Two of these, fixed behind a plug-in box, hang it on busbar trunking. Depths run backward from the box's back, heights from the rails' middle.

- Rails: level, 3 mm thick, outer edges 120 mm up and down. At home their front faces are 10 mm deep and must stop the box.
- The box is first hung on the upper rail 25 mm short of home, then slides in. At home it must not lift off.
- Free space: to 60 mm depth, 70 mm wide, 190 mm up and down.
- Clamps: M8 screws at 134 mm up and down. Each swings a claw by 90 degrees, draws it 26 mm, within 46.5 to 12.5 mm depth, and pinches the rail with 1.1 kN. Its two flats, square to each other and 16 mm from the screw, must meet a stop.
- M5 studs in the back: 14 mm to either side, 100 mm up and down.
- Hanging load: 250 N each.
- 4,000 a year.

One folded channel can hook, guide and stop, because all three are only edges cut in its two flanges. It is 2.5 mm S355, 58 mm wide, laser cut, bent and zinc plated.

- **Hooks:** the slot for the upper rail runs from 10 to 38 mm depth. Less 3 mm of rail, that is the 25 mm slide. A lip 8 mm high behind it keeps the box from slipping off.
- **Stops:** between the rails' outer edges the flanges end at 10 mm depth and land on the rails' faces.
- **Guides:** below, the flanges pass under the lower rail with 1 mm of play, so the box cannot lift at home. A slanted corner leads them in.
- **End walls:** each end turns up 46.5 mm, as deep as the claw travels, and stands 0.2 mm from its flats. It stops the swing both ways and guides the draw.
- **Strength:** hung at the slot's far end, 250 N x 34 mm / 126 mm³ = 68 MPa beside the stud holes. Clamping gives about 150 MPa, an estimate still to be tested.

A 28 x 160 mm window lightens the web.

CAD program (build123d, mm):

```python
"""Saddle. An upright channel: hooks above, guides below, and between them the edges that stop on the rails.

Each end turns up as a wall that guides a claw and stops its swing both ways."""

from build123d import *

STUD = 5  # flush clinch studs in the back: M5 needs a sheet of 1.0, and the powder coat seals their heads
RAIL_SPAN = 240
RAIL_GAP = 10
HOOK = 50
HOOK_LIP = (12, 8)
GUIDE = 30
SADDLE_W = 58
SADDLE_T = 2.5
SADDLE_BEND = 3
SADDLE_STUDS = [(x, z) for x in (-14, 14) for z in (-100, 100)]
CLAW_HEEL = 16
CLAW_SIDE = 12
CLAW_T = 8
CLAW_PLAY = 0.2
CLAW_Y = HOOK - HOOK_LIP[0] + 0.5  # run out, a claw passes behind the rail wherever that lies in the hook
CLAMP_Z = RAIL_SPAN / 2 + CLAW_SIDE + 2


def bent(plane, points, t, r):
    """Section of a sheet that lies left of the line through points, with bends of inside radius r."""
    p = [Vector(point) for point in points]
    radii = [r + t * ((b - a).cross(c - b).Z > 0) for a, b, c in zip(p, p[1:], p[2:])]
    with BuildSketch(plane) as section:
        with BuildLine():
            FilletPolyline(points, radius=radii)
            offset(amount=t, side=Side.LEFT)
        make_face()
    return section.sketch


def holes(plane, d, places, reach=12):
    with BuildSketch(plane) as circles:
        with Locations(places):
            Circle(d / 2)
    extrude(circles.sketch, reach, both=True, mode=Mode.SUBTRACT)


def windows(plane, size, radius, places, reach=12):
    with BuildSketch(plane) as openings:
        with Locations(places):
            RectangleRounded(*size, radius)
    extrude(openings.sketch, reach, both=True, mode=Mode.SUBTRACT)


x, rail, (lip_w, lip_h) = SADDLE_W / 2, RAIL_SPAN / 2, HOOK_LIP
end, fold, wall = CLAMP_Z + CLAW_HEEL + CLAW_PLAY + SADDLE_T, SADDLE_T + SADDLE_BEND, CLAW_Y + CLAW_T
with BuildPart() as saddle:
    extrude(bent(Plane.XY, [(-x, HOOK), (-x, 0), (x, 0), (x, HOOK)], SADDLE_T, SADDLE_BEND), end - fold, both=True)
    with BuildSketch(Plane.YZ):
        Polygon((RAIL_GAP, rail), (HOOK - lip_w, rail), (HOOK - lip_w, rail - lip_h), (HOOK, rail - lip_h), (HOOK, -end),
                (GUIDE, -end), (GUIDE, -rail - 5), (GUIDE - 6, -rail - 1), (RAIL_GAP, -rail - 1), align=None)
    extrude(amount=x, both=True, mode=Mode.SUBTRACT)
    fillet(saddle.edges().filter_by(Axis.X).group_by(Axis.Y)[-1], 2)
    extrude(bent(Plane.YZ, [(wall, end), (0, end), (0, -end), (wall, -end)], SADDLE_T, SADDLE_BEND), x - fold - 1, both=True)
    windows(Plane.XZ, (28, 160), 8, [(0, 0)])
    holes(Plane.XZ, STUD + 0.5, SADDLE_STUDS)
    holes(Plane.XZ, 8.5, [(0, s * CLAMP_Z) for s in (1, -1)])

result = saddle.part
```
